Under the base of a weighted bench stand, this part closes the opening, holds up a 325 g steel disc and carries the feet. With the bench as datum, the opening is 154.7 mm across at 2.5 mm and narrows upward by 3.5 mm a side in 18 mm. The disc's underside is at 11 mm. Three 3.5 × 16 tapping screws, with heads 6.6 mm across and 2.9 mm high, pass through it on a 90 mm circle and must enter bosses by 10 mm from a height of 15 mm. Six self-adhesive feet, 12 mm across and 3 mm high, stand on a 136 mm circle, every second one in line with a screw, and above each a rib of the base comes down to 4.5 mm, from 58 mm off the axis outwards. The loaded stand weighs 14 N. The cover must come off with a screwdriver for drying; 20,000 are needed a year.

The screws' length decides the shape: to enter the bosses by 10 mm, their heads must bear at 9 mm, well above the plate. Three hollow pillars therefore rise to the disc, each with a 2 mm floor under it for the screw's head. They clamp the disc and hide the heads, and their hollows keep the walls even for injection moulding in ABS.

The plate is 2 mm thick, from 2.5 to 4.5 mm, so the base's ribs stand on it right over the feet and the weight passes through without bending it. It is 154 mm across, 0.35 mm clear all round, with an edge that follows the opening's slope. Recesses 0.5 mm deep locate the feet. Three ring ribs, 4 mm high, keep the plate flat and stay 2.5 mm below the disc. All of it draws straight from the mould, without slides.

The part in OpenSCAD (millimetres):

```openscad
// Bottom cover, the way up it is fitted. Z = 0 is the plate's underside, 2.5 mm above the bench.

$fn = 96;

DRAFT = 1.5;  // walls that have no slope of their own
FINE_DRAFT = 0.5;  // ring ribs
ROOT_R = 0.5;  // inside corners
PLACES = 6;
PLAY = 0.3;
SCREWS = 3;
SCREW_CIRCLE = 90;
COVER_HOLE = 4;
BASE_D = 160;
BASE_TOP_D = 153;
SKIRT_Z = 2;
BASE_EDGE_Z = 20;
RIB_T = 1.2;
BALLAST_Z = 11;
FOOT_D = 12;
FOOT_H = 3;
FOOT_CIRCLE = 136;
SEAT_H = 0.5;
COVER_D = 154;
COVER_T = 2;
COVER_RINGS = [30, 60, 110];
COVER_RIB_H = 4;
PILLAR_D = 12;
COVER_Z = FOOT_H - SEAT_H;

edge = COVER_D / 2 - COVER_T * (BASE_D - BASE_TOP_D) / 2 / (BASE_EDGE_Z - SKIRT_Z);  // it follows the skirt's slope
pillar = PILLAR_D / 2;
recess = PILLAR_D / 2 - COVER_T;
height = BALLAST_Z - COVER_Z;
eps = 0.01;
ARC_STEPS = 12;

// How far a drafted face moves sideways over a height.
function lean(height, angle = DRAFT) = height * tan(angle);

// The arc from a drafted wall, whose foot is at x, down to the plate's top.
function root_fillet(x, angle) =
    let (cx = x + ROOT_R * (1 / cos(angle) - tan(angle)), cz = COVER_T + ROOT_R)
    [for (i = [0 : ARC_STEPS])
        let (a = 180 + angle + (90 - angle) * i / ARC_STEPS)
        [cx + ROOT_R * cos(a), cz + ROOT_R * sin(a)]];

module polar(radius, count) {
    for (i = [0 : count - 1])
        rotate([0, 0, i * 360 / count]) translate([radius, 0, 0]) children();
}

module rib_outline(at) {
    root = RIB_T / 2 + lean(COVER_RIB_H, FINE_DRAFT);
    side = concat(
        [[RIB_T / 2, COVER_T + COVER_RIB_H]],
        root_fillet(root, FINE_DRAFT),
        [[root, COVER_T / 2]]
    );
    translate([at, 0])
        polygon(concat(
            side,
            [for (i = [len(side) - 1 : -1 : 0]) [-side[i][0], side[i][1]]]
        ));
}

module plate() {
    rotate_extrude($fn = 240) {
        polygon([[0, 0], [COVER_D / 2, 0], [edge, COVER_T], [0, COVER_T]]);
        for (d = COVER_RINGS)  // ribs keep it flat
            rib_outline(d / 2);
    }
}

module screw_pillar() {
    root = pillar + lean(height - COVER_T);
    rotate_extrude()
        polygon(concat(
            [[0, height], [pillar, height]],
            root_fillet(root, DRAFT),
            [[root, COVER_T / 2], [0, COVER_T / 2]]
        ));
}

module screw_recess() {
    depth = height - COVER_T + eps;
    translate([0, 0, -eps]) {
        cylinder(h = depth, r1 = recess + lean(depth), r2 = recess);
        cylinder(h = height + 2 * eps, d = COVER_HOLE);
    }
}

module foot_recess() {
    translate([0, 0, -eps])
        cylinder(h = SEAT_H + eps, r1 = FOOT_D / 2 + PLAY + SEAT_H + eps, r2 = FOOT_D / 2 + PLAY);
}

difference() {
    union() {
        plate();
        // hollow pillars take the screws' heads and bear on the ballast
        polar(SCREW_CIRCLE / 2, SCREWS) screw_pillar();
    }
    polar(SCREW_CIRCLE / 2, SCREWS) screw_recess();
    // a recess locates each foot
    polar(FOOT_CIRCLE / 2, PLACES) foot_recess();
}
```
